We need a support for the bearing sleeve at each end of a circuit breaker's main shaft. The case wall there is only 2.5 mm thick.

Measure inward from the wall's inner face, and outward from the shaft's axis. The sleeve is 50 mm across, goes in from outside the case and reaches 21.5 mm inward. Its ball bearing lies between 6.5 and 18.5 mm. The shaft pushes up, and slightly to the rear, with as much as 4.0 kN.

The shaft goes in before the sleeves. It is 419 mm long and moves level from the front to its place between the walls, which are 425 mm apart. Its 20 mm journals start 18.5 mm from the wall; further in it is thicker. Behind the axis, the case's sloping back passes at 48 mm.

Both ends take the same piece: 4,000 a year, for indoor use.

A ring 15 mm thick and 66 mm across backs up the thin wall. It carries the sleeve from the wall to beyond the bearing's middle, at 12.5 mm, and stops 3.5 mm short of the thicker part of the shaft. The pressure under the sleeve is 4,000 / (50 × 15) = 5.3 MPa, so S235 is enough, and the ring is cut by laser from plate.

The ring is open toward the front by 22 mm. Two closed rings would leave 425 − 2 × 15 = 395 mm between them, and the 419 mm shaft couldn't move in level. The gap gives each 20 mm journal 1 mm above and below. The load points upward, where the ring is whole.

The 50 mm bore is finished together with the wall's hole after welding, so that the sleeve finds one straight seat. The ring's 8 mm of metal leaves 15 mm to the sloping back.

The model, in CadQuery:

```python
"""Bearing boss."""

import cadquery as cq

BEARING_BORE = 20
SLEEVE_D = 50
BOSS_T = 15

bore = SLEEVE_D

boss = (
    cq.Workplane("XY")
    .circle(33)
    .circle(bore / 2)
    .extrude(BOSS_T)
)

# the journal comes in from the front
window = (
    cq.Workplane("XY")
    .center(-20, 0)
    .rect(40, BEARING_BORE + 2)
    .extrude(BOSS_T)
)

result = boss.cut(window)
```
